Two cross members a machine, 60 a year, hold up a thin sheet roof over the outlet for tea clippings. The sheet's underside is level for 430 mm to each side of the middle, then curves down on a 700 mm radius through 33°, and runs on straight; 4.2 mm tapping screws hold it 250 mm from the middle and 20 mm past the end of each curve. Each member rests on two 20 mm square aluminium uprights, 855 mm from the middle and cut to the roof's slope, and must bear 100 N in the middle, in wet leaf and sap.

The sheet needs a seat along its whole width, so the bow follows the roof's underside exactly: 860 mm level, 33° of curve at each end, then 100 mm straight. That last piece carries it past the uprights, which meet it on a flat slope.

I use 20 × 20 × 2 mm tube. Its flat top gives the screws a wall to bite in, and its width matches the uprights for welding. Taken as a plain beam of 1,710 mm, 100 N in the middle makes 43 N m. With a section modulus of 787 mm³ that is 54 N/mm².

The centre line bends at 690 mm, so that the top face has the roof's 700 mm. At that radius a 20 mm tube keeps its shape. It is bent soft and then aged. Four 3.3 mm pilot holes in the top wall, square to the surface, take the roof's screws.

The part in build123d (millimetres):

```python
"""Roof bow."""

from math import copysign, cos, radians, sin, tan
from build123d import *

SMALL_TUBE = (20, 20, 2)
TUBE_EDGE = 2
TAPPER_PILOT = 3.3
SIDES = (-1, 1)  # near, far
ROOF_T = 1.2
ROOF_FLAT = 430
ROOF_R = 700
ROOF_TURN = 33
ROOF_SLOPE = 160
ROOF_LIP = 70
BOW_END = 100
ROOF_SCREW_X = 250
ROOF_SCREW_S = 20
SHIELD_LEAN = 13
Y = Vector(0, 1, 0)
Z = Vector(0, 0, 1)


def sind(a):
    return sin(radians(a))


def cosd(a):
    return cos(radians(a))


def tand(a):
    return tan(radians(a))


def polar(r, a):
    return r * cosd(a), r * sind(a)


def at(point, way=Z, across=None):
    """A place whose z points along way."""
    return Location(Plane(origin=point, z_dir=way, x_dir=across))


def outline(*corners):
    """A face through corners (x, y); a third number rounds that corner, or chamfers it if it is negative."""
    ends, edges = [], []
    for before, here, after in zip(corners[-1:] + corners[:-1], corners, corners[1:] + corners[:1]):
        p, r = Vector(*here[:2]), here[2] if len(here) > 2 else 0
        u, v = (Vector(*before[:2]) - p).normalized(), (Vector(*after[:2]) - p).normalized()
        half = u.get_angle(v) / 2
        reach = r / tand(half) if r > 0 else -r
        ends.append((p + u * reach, p + v * reach))
        if r > 0:
            edges.append(Edge.make_three_point_arc(ends[-1][0], p + (u + v).normalized() * (r / sind(half) - r), ends[-1][1]))
        elif r:
            edges.append(Edge.make_line(*ends[-1]))
    edges += [Edge.make_line(a[1], b[0]) for a, b in zip(ends, ends[1:] + ends[:1]) if (a[1] - b[0]).length > 1e-6]
    face = Face(Wire(edges))
    return face if face.normal_at().Z > 0 else -face


def walk(start, heading, steps, left=0):
    """The edges of a path, or of its parallel to the left. A step is a length, or (degrees to the left, radius)."""
    p, edges = Vector(*start), []
    normal = lambda a: Vector(-sind(a), cosd(a))
    for step in steps:
        if isinstance(step, tuple):
            r = copysign(step[1], step[0])
            centre = p + normal(heading) * r
            edges.append(Edge.make_three_point_arc(*[centre + normal(heading + step[0] * k) * (left - r) for k in (0, 0.5, 1)]))
            heading += step[0]
            p = centre - normal(heading) * r
        else:
            q = p + Vector(*polar(step, heading))
            edges.append(Edge.make_line(p + normal(heading) * left, q + normal(heading) * left))
            p = q
    return edges


def slab(w, h, r=0, x=0, y=0):
    return outline((x - w / 2, y - h / 2, r), (x + w / 2, y - h / 2, r), (x + w / 2, y + h / 2, r), (x - w / 2, y + h / 2, r))


def disc(d, x=0, y=0):
    return Face(Wire.make_circle(d / 2, Plane((x, y, 0))))


def holes_at(d, places, depth):
    with Locations(*places):
        Hole(d / 2, depth)


def tube_face(size):
    """A rectangular tube (width, height, wall), a round one (diameter, wall) or a rod (diameter) in section."""
    if len(size) == 1:
        return disc(*size)
    if len(size) == 2:
        return Face(disc(size[0]).outer_wire(), [disc(size[0] - 2 * size[1]).outer_wire()])
    return Face(slab(*size[:2], TUBE_EDGE).outer_wire(), [slab(size[0] - 2 * size[2], size[1] - 2 * size[2]).outer_wire()])


def bent_length(face, path):
    """A length of a section, bent along a path in x and z."""
    line = Wire([Plane.XZ * e for e in walk(*path)])
    ahead = line % 0
    sweep(Plane(line @ 0, x_dir=Y.cross(ahead), z_dir=ahead) * face, line)


def bent_tube(size, path):
    bent_length(tube_face(size), path)


ROOF_FOLD = (90 - SHIELD_LEAN - ROOF_TURN, 10)
ROOF_HALF = (ROOF_FLAT, (-ROOF_TURN, ROOF_R), ROOF_SLOPE, (-ROOF_FOLD[0], ROOF_FOLD[1]), ROOF_LIP)
ROOF_EDGES = walk((0, 0), 0, ROOF_HALF, ROOF_T)  # the top of the far half


def on_roof(side, edge, along, y):
    """A place on the roof's outer face, along one of its straights or arcs; z looks out of it."""
    share = along / ROOF_EDGES[edge].length
    p, t = ROOF_EDGES[edge] @ share, ROOF_EDGES[edge] % share
    return at((side * p.X, y, p.Y), (-side * t.Y, 0, t.X), Y)


def roof_screws(y):
    return [on_roof(s, edge, along, y) for s in SIDES for edge, along in ((0, ROOF_SCREW_X), (2, ROOF_SCREW_S))]


BOW_MID = ROOF_R - SMALL_TUBE[0] / 2
ROOF_BOW_PATH = (
    (-ROOF_FLAT - BOW_MID * sind(ROOF_TURN) - BOW_END * cosd(ROOF_TURN), BOW_MID * cosd(ROOF_TURN) - ROOF_R - BOW_END * sind(ROOF_TURN)),
    ROOF_TURN,
    (BOW_END, (-ROOF_TURN, BOW_MID), 2 * ROOF_FLAT, (-ROOF_TURN, BOW_MID), BOW_END),
)

with BuildPart() as p:
    bent_tube(SMALL_TUBE, ROOF_BOW_PATH)
    holes_at(TAPPER_PILOT, roof_screws(0), 5)

result = p.part
```
